- Left wall of a ball shooter on a turret. It carries one end of the flywheel shaft and the servo that tilts the hood.
- Datum: flywheel axis, y to the rear, z up; angles rise from the rear.
- Flywheel bearing: 14 × 5 mm, flanged.
- Turret posts, M4: (3.5, −44.2), (3.5, −20.2), (162, −44.2), (162, −12.2). The turret's base lies at z = −52.2.
- Hood servo: output 206 mm out at 14.5°, body 40 × 20 mm, long axis at 85°. Stalled, its gear pushes 137 N.
- Ball guide: M4 at 150.5 mm radius, at −13°, 5° and 23°.
- Camera block: M4 at (−36.5, 30) and (−47.5, 0).
- The hood crosses this plane beyond 166 mm radius, from 12.5° up to 57°. It reaches out to 179.5 mm below 21.3°, and to 195.5 mm above.
- Drive gears ahead of the turret reach up to z = −38.5.
- In a 10 g knock it takes half of a 2.1 kg shooter, about 103 N. One a year.

All these points lie in one plane, so I cut a single 3 mm plate of 6061. That fixes flywheel, servo and guide to each other in one laser cut, and the hood's gear mesh depends on it. The bearing's press seat of 13.99 mm is finer than a laser's 0.1 mm, so it is cut at 13.5 mm and bored to size on the same centre.

The foot stands on the turret's base beside the posts. Ahead of them the lower edge steps up to z = −36.5, 2 mm over the drive gears.

The hood needs a path through the plate. I cut a notch from 164.5 mm radius outward, which leaves 1.5 mm to the hood, and keep the upper edge low beyond it. An ear behind the notch carries the servo in a 41 × 21 mm window. Its M3 screws are tapped straight into the plate.

Truss pockets take out the rest. They leave the bearing a 3.5 mm ring round its seat, and each M4 hole nearly 3 mm. The lower rear post hole has only 2.1 mm to the plate's edge, and the servo's M3 holes have 2 mm to its window. Four spare M4 holes, two of them between the guide's screws, and a short slot are there as well.

The model, in CadQuery:

```python
"""Left side plate.

Sketched in the brief's (y, z), but measured from the turret's axis at floor level: the flywheel's axis stands at FLY.
The thickness runs inward from the outer face.
"""

import math
import cadquery as cq

T = 3
M4 = 4.3
M3_THREAD = 3
BEARING_D = 14
SEAT = BEARING_D - 0.01
WASHER_T = 0.8
SERVO_BODY = (40, 20)
SERVO_AXIS = 10
SERVO_HOLES = [(a, b) for a in (14, -34) for b in (-5, 5)]
FINE = 0.8
SERVO_GEAR_TEETH = 60
DECK_Z = 188
DECK_TOP = DECK_Z + T
STACK_FLANGE = (16, 5)
RING_Z = DECK_TOP + STACK_FLANGE[1] + WASHER_T
RING_H = 14
BASE_Z = RING_Z + RING_H
SIDE_Z = BASE_Z + T
FLY = (-85, 266)
TURRET_POSTS = (-81.5, 77)
POST_SCREWS = ((8, 32), (8, 40))
GUIDE_MID = 5
GUIDE_BOLT_R = 150.5
GUIDE_BOLT_STEP = 9
SECTOR_TEETH = 455
HOOD_SERVO_ANGLE = 14.5
HOOD_SERVO_TURN = 85
CAMERA_AT = (-127, 281)
CAMERA_TILT = 20
BLOCK_HOLE = 16


def polar(radius, angle, about=(0, 0)):
    return about[0] + radius * math.cos(math.radians(angle)), about[1] + radius * math.sin(math.radians(angle))


GUIDE_BOLTS = [polar(GUIDE_BOLT_R, GUIDE_MID + k * GUIDE_BOLT_STEP, FLY) for k in range(-2, 3)]
HOOD_SERVO = polar(FINE * (SECTOR_TEETH + SERVO_GEAR_TEETH) / 2, HOOD_SERVO_ANGLE, FLY)
CAMERA_SCREWS = [polar(way * BLOCK_HOLE, 90 - CAMERA_TILT, CAMERA_AT) for way in (-1, 1)]


def outline(points):
    """A polygon plate with rounded corners; a third number in a point is that corner's own radius."""
    body = cq.Workplane("XY").polyline([p[:2] for p in points]).close().extrude(T)
    for x, y, r in [p for p in points if len(p) > 2]:
        body = body.edges(cq.selectors.NearestToPointSelector((x, y, T / 2))).fillet(r)
    return body


def pockets(cells, bosses=(), radius=3):
    """Truss pockets: each cell less the bosses (x, y, radius) round the holes, with its corners rounded."""
    wires = []
    for cell in cells:
        pocket = cq.Sketch().polygon([*cell, cell[0]])
        for x, y, r in bosses:
            pocket = pocket.push([(x, y)]).circle(r, mode="s")
        # a boss may cut off a sliver in a corner, which stays solid
        face = max(pocket.reset().clean().faces().vals(), key=lambda f: f.Area())
        core = face.outerWire().offset2D(-radius)[0]
        wires.extend(core.offset2D(radius))
    return cq.Workplane("XY").newObject(wires).toPending().extrude(T)


def fan(inner, outer, start, end, about):
    """A piece of a ring between two angles."""
    middle = (start + end) / 2
    return (
        cq.Workplane("XY")
        .moveTo(*polar(inner, start, about))
        .lineTo(*polar(outer, start, about))
        .threePointArc(polar(outer, middle, about), polar(outer, end, about))
        .lineTo(*polar(inner, end, about))
        .threePointArc(polar(inner, middle, about), polar(inner, start, about))
        .close()
        .extrude(T)
    )


def servo_window(centre, turn):
    """The opening for a standard servo whose output stands at centre."""
    return (
        cq.Workplane("XY")
        .box(SERVO_BODY[0] + 1, SERVO_BODY[1] + 1, T, centered=(True, True, False))
        .edges("|Z")
        .fillet(1)
        .rotate((0, 0, 0), (0, 0, 1), turn)
        .translate((*polar(-SERVO_AXIS, turn, centre), 0))
    )


def servo_holes(centre, turn):
    return [polar(b, turn + 90, polar(a, turn, centre)) for a, b in SERVO_HOLES]


POST_HOLES = [(y, SIDE_Z + z) for y, heights in zip(TURRET_POSTS, POST_SCREWS) for z in heights]
HOOD_SERVO_TAPS = servo_holes(HOOD_SERVO, HOOD_SERVO_TURN)

edge = [
    (-84, SIDE_Z, 3), (81, SIDE_Z, 5), (82, 250, 24), (131, 258, 20), (127.5, 294, 12), (146, 308, 12), (143, 342, 18),
    (106, 339.5, 6),  # an ear for the servo
    polar(176, 20, FLY), polar(176, 35.5, FLY), (-8, 325), (-55, 303.5, 90), (-92, 306, 60), (-124, 315, 4), (-145.5, 251, 6),
    (-94, 229.5, 10),  # clears the turret's drive gears
]
cells = [
    [(-115, 306), (-78, 302), (-36, 305), (-86, 269)],
    [(-117, 300), (-92, 266), (-131, 259)],
    [(-136, 253), (-87, 261.5), (-87, 232)],
    [(-78, 247), (-57, 225), (-78, 225)],
    [(-76, 256), (-70, 263), (9, 263), (5, 238), (-4, 219), (-47, 224)],
    [(-70, 269), (9, 269), (6, 296), (-3, 322), (-66, 277)],
    [(20, 220), (56, 234), (29, 253)],
    [(32, 256), (64, 276), (64, 235)],
    [(29, 263), (57, 278), (26, 287)],
    [(27, 293), (64, 282), (56, 316), (21, 310)],
    [(19, 317), (52, 322), (39, 350), (13, 331)],
    [(67, 225), (72, 225), (84, 249), (68, 252)],
]
spare = [(-50, SIDE_Z + 7), (87, 255)]
bosses = [(*FLY, 10.5), *[(*p, 5) for p in [*GUIDE_BOLTS, *POST_HOLES, *CAMERA_SCREWS, *spare]]]

result = (
    outline(edge)
    .cut(fan(164.5, 182.5, 11.5, 40, FLY))  # the hood swings in this notch
    .cut(pockets(cells, bosses, 2.5))
    .cut(servo_window(HOOD_SERVO, HOOD_SERVO_TURN))
    .pushPoints([polar(158.5, 29.5, FLY)])
    .slot2D(26, 5, 119.5)
    .cutBlind(T)
    .pushPoints([FLY])
    .circle(SEAT / 2)
    .cutBlind(T)
    .pushPoints([*GUIDE_BOLTS, *POST_HOLES, *CAMERA_SCREWS, *spare])
    .circle(M4 / 2)
    .cutBlind(T)
    .pushPoints(HOOD_SERVO_TAPS)
    .circle(M3_THREAD / 2)
    .cutBlind(T)
)
```
